- Covers the controls in the roof of a robotic mower; users press keys and a stop button through it. Rain, sun, knocks.
- Datum: ground under the rear axle; x forward, z up.
- It lies in a well from x 34 to 228, 86 mm wide as far as x 150 and 62 at the front, floor z 247. It mustn't stand above the roof, whose crown is at z 269.5 (x 50), 267.5 (x 120) and 263 (x 190).
- Circuit board: top z 249.6, holes at x 108, y ±28 and x 190, y ±25, reached from below.
- Silicone key mat on the board, top of its base z 250.8; it must be held down.
- Stop button 38 x 72, corners 11, at x 62, moving 6 mm down.
- Keys: Ø28 at x 176; Ø12 at x 207, y ±13.
- Display 14 x 30 at x 135, top z 262.2, under a 16 x 32 x 1.1 glass.
- 30,000 a year.

Polycarbonate takes knocks in a thin wall, and injection moulding gives the curved face, openings and posts in one shot. The face follows the roof 1 mm below its surface and is 2.2 mm thick, with a gap of about 0.7 mm to the well.

No screw shows on top: four bosses hang down to the board and take thread-forming screws from below, through the well's floor and the board. Seven thin posts reach to z 250.8 and hold the key mat down between them.

A wall hangs from the frame round the stop button down to z 247.2, just off the well's floor, and carries a hand or a knock. Without it nothing firm holds the frame up behind the screws at x 108, and the side strips are only 5.4 x 2.2 mm: 20 N on the rear edge bends each with 10 N x 31 mm, which gives 71 MPa, and polycarbonate yields at about 60. Posts of Ø2.4 are too slender here: 18 mm tall, they buckle at 30 to 40 N each if their feet slip.

The wall is 1 mm thick at its foot and about 1.4 at its root, which leaves little sink in the face. Two gaps of 10 mm, at the front and the rear, let rain through. Over the rear one, 100 N on the 7.4 x 2.2 mm strip bends it with 100 N x 10 mm / 4, which gives 42 MPa.

The openings are 0.6 mm larger all round than the stop button and 0.3 mm larger than the keys. Round the display the wall is thickened downward, so that a rebate for the glass still has a ledge 1.8 mm thick under it. The window in that ledge is 13 x 29 mm, a little smaller than the display, and hides its edge.

CAD program (FreeCAD, mm):

```python
"""Control panel."""

import math
import FreeCAD as App
import Part
from FreeCAD import Vector

SLIGHT = 0.6
SMALL = dict(pilot=2.4, boss=6.2)  # ST2.9 thread-forming screw
ROOF_HALF = 135
ROOF = [(-125, 262.5, 1, 0, 52, 74), (-75, 266, 4, 0, 52, 74), (-20, 268.5, 6.5, 0, 52, 74), (50, 269.5, 10, 0, 52, 74), (120, 267.5, 11.5, 0, 52, 74),
        (190, 263, 14.5, 0, 52, 74), (250, 255, 17.5, 0, 52, 72), (290, 247.5, 22, 0, 51, 69), (320, 240.5, 27, 1, 49, 66), (345, 232.5, 29, 6, 47, 64),
        (370, 223, 31, 14.5, 45, 62), (395, 212.5, 33, 24.5, 43, 62), (420, 201, 33, 36, 41, 64), (450, 187, 33, 49.5, 39, 68)]
TRAY_PLAN, TRAY_Z = [(34, 43, 14), (150, 43, 300), (228, 31, 20)], 247
STOP_X = 62
STOP_L = 38
STOP_W = 72
KEYS = [(176, 0, 28), (207, 13, 12), (207, -13, 12)]  # x, y, diameter
DISPLAY_X, DISPLAY, DISPLAY_TOP, GLASS_Z = 135, (14, 30), 262.2, 264.2
KEYPAD_HOLES, KEYPAD_Z = [(108, 28), (190, 25)], TRAY_Z + 1
MAT_POSTS = [(92, 30), (92, -30), (140, 30), (140, -30), (162, 14.5), (162, -14.5), (212, 0)]


def slope(degrees):
    return math.tan(math.radians(degrees))


def paired(places):
    """Each place (x, y, ...) and its twin on the right side."""
    return [(p[0], side * p[1], *p[2:]) for p in places for side in (1, -1)]


def whole(half):
    """A closed plan outline from its left half."""
    return [*half, *((u, -v, r) for u, v, r in half[::-1] if v)]


def oblong(length, width, r, u=0, v=0):
    return [(u + a * length / 2, v + b * width / 2, r) for a, b in ((-1, -1), (1, -1), (1, 1), (-1, 1))]


def corners(points):
    """Each corner with its radius and the directions in which the outline arrives and leaves."""
    spots = [Vector(u, v, 0) for u, v, _ in points]
    return [(p, points[k][2], (p - spots[k - 1]).normalize(), (spots[(k + 1) % len(spots)] - p).normalize()) for k, p in enumerate(spots)]


def grown(points, by):
    """The outline moved outward (inward if negative)."""
    way = math.copysign(1, sum(a[0] * b[1] - b[0] * a[1] for a, b in zip(points, [*points[1:], points[0]])))
    out = []
    for p, r, a, b in corners(points):
        q = p + Vector(a.y + b.y, -a.x - b.x, 0) * (way * by / (1 + a.dot(b)))
        out.append((q.x, q.y, r and max(r + by * math.copysign(1, way * a.cross(b).z), 0.4)))
    return out


def outline(points, level=0):
    """A closed wire through the corners, each rounded by its radius."""
    lift = Vector(0, 0, level)
    runs = []
    for p, r, a, b in corners(points):
        half = a.getAngle(b) / 2
        p = p + lift
        runs.append([p - a * (r * math.tan(half)), p + (b - a).normalize() * (r * (1 / math.cos(half) - 1)), p + b * (r * math.tan(half))] if r else [p])
    edges = []
    for run, after in zip(runs, [*runs[1:], runs[0]]):
        if len(run) > 1:
            edges.append(Part.Arc(*run).toShape())
        edges.append(Part.makeLine(run[-1], after[0]))
    return Part.Wire(edges)


def prism(points, start, end, draft=0):
    """The outline at start, drawn to end, narrowing by the draft on its way."""
    if draft:
        top = grown(points, -(end - start) * slope(draft))
        return Part.makeLoft([outline(points, start), outline(top, end)], True, True)
    return Part.Face(outline(points, start)).extrude(Vector(0, 0, end - start))


def peg(u, v, start, end, d, draft=SLIGHT):
    """A round boss or core pin, d across at start and narrowing by the draft toward end."""
    length = end - start
    base = Vector(u, v, start)
    return Part.makeCone(d / 2, d / 2 - length * slope(draft), length, base) if draft else Part.makeCylinder(d / 2, length, base)


def moved_in(line, by):
    """An open line of (u, v) moved to its right."""
    spots, out = [Vector(u, v, 0) for u, v in line], []
    for k, p in enumerate(spots):
        a, b = [(spots[i + 1] - spots[i]).normalize() for i in (max(k - 1, 0), min(k, len(spots) - 2))]
        q = p + Vector(a.y + b.y, -a.x - b.x, 0) * (by / (1 + a.dot(b)))
        out.append((q.x, q.y))
    return out


def hanging(posts, room, floor, screw):
    """Screw bosses that hang from a cover: the bosses, ended inside its wall, and their cored pilot holes."""
    bosses = [peg(x, y, z, z + 45, screw["boss"] - 0.6, -SLIGHT).common(room) for x, y, z in posts]
    return bosses, [peg(x, y, z, z + 45, screw["pilot"], SLIGHT).common(floor) for x, y, z in posts]


def roof(depth):
    """All that lies more than depth under the roof's surface."""
    wires = []
    for x, crown, drop, rise, shoulder, foot in ROOF:
        spots = [18, shoulder - 7, shoulder - 1, shoulder + 4, foot - 4, foot + 1, foot + 10, 105, 140, 175]
        half = [(y, crown - drop * (y / ROOF_HALF) ** 2 + rise * min(max((foot - y) / (foot - shoulder), 0), 1)) for y in spots]
        line = [Vector(x, y, z) for y, z in moved_in([*((-y, z) for y, z in half[::-1]), *half], depth)]
        curve = Part.BSplineCurve()
        curve.buildFromPolesMultsKnots(line, [3] + [1] * (len(line) - 3) + [3], list(range(len(line) - 1)), False, 2)
        base = [line[-1], Vector(x, line[-1].y, 90), Vector(x, line[0].y, 90), line[0]]
        wires.append(Part.Wire([curve.toShape(), *(Part.makeLine(a, b) for a, b in zip(base, base[1:]))]))
    return Part.makeLoft(wires, True, False, False, 8)


room = roof(1.9)
posts = [(x, y, KEYPAD_Z + 1.6) for x, y in paired(KEYPAD_HOLES)]
bosses, pilots = hanging(posts, room, roof(2.5), SMALL)
rest = oblong(STOP_L + 7.6, STOP_W + 7.6, 14, STOP_X - 1)  # outside of the wall under the stop button's frame, at its foot
wall = prism(rest, TRAY_Z + 0.2, 280, draft=-SLIGHT).cut(prism(grown(rest, -1), TRAY_Z + 0.2, 280, draft=SLIGHT))

panel = roof(1).common(prism(grown(whole(TRAY_PLAN), -1), 240, 280))
panel = panel.cut(roof(3.2))
panel = panel.fuse([*bosses, *(peg(x, y, KEYPAD_Z + 2.8, 280, 2.4, -SLIGHT).common(room) for x, y in MAT_POSTS)])  # the thin posts hold the key mat down
panel = panel.fuse(wall.common(room).cut(prism(oblong(60, 10, 0, STOP_X), 240, 280)))  # carries a hand on the frame down to the well's floor; rain passes its two gaps
panel = panel.cut(pilots)
panel = panel.cut(prism(oblong(STOP_L + 1.2, STOP_W + 1.2, 11.6, STOP_X), 255, 280))
panel = panel.fuse(prism(oblong(DISPLAY[0] + 6, DISPLAY[1] + 6, 2, DISPLAY_X), DISPLAY_TOP + 0.2, 280).common(room))  # rebate for the display's glass
for by, z in ((-1, 255), (2.2, GLASS_Z)):
    panel = panel.cut(prism(oblong(DISPLAY[0] + by, DISPLAY[1] + by, 0.6, DISPLAY_X), z, 280))
panel = panel.cut([peg(x, y, 250, 280, d + 0.6, 0) for x, y, d in KEYS])

result = panel.removeSplitter()
Part.show(result)
```
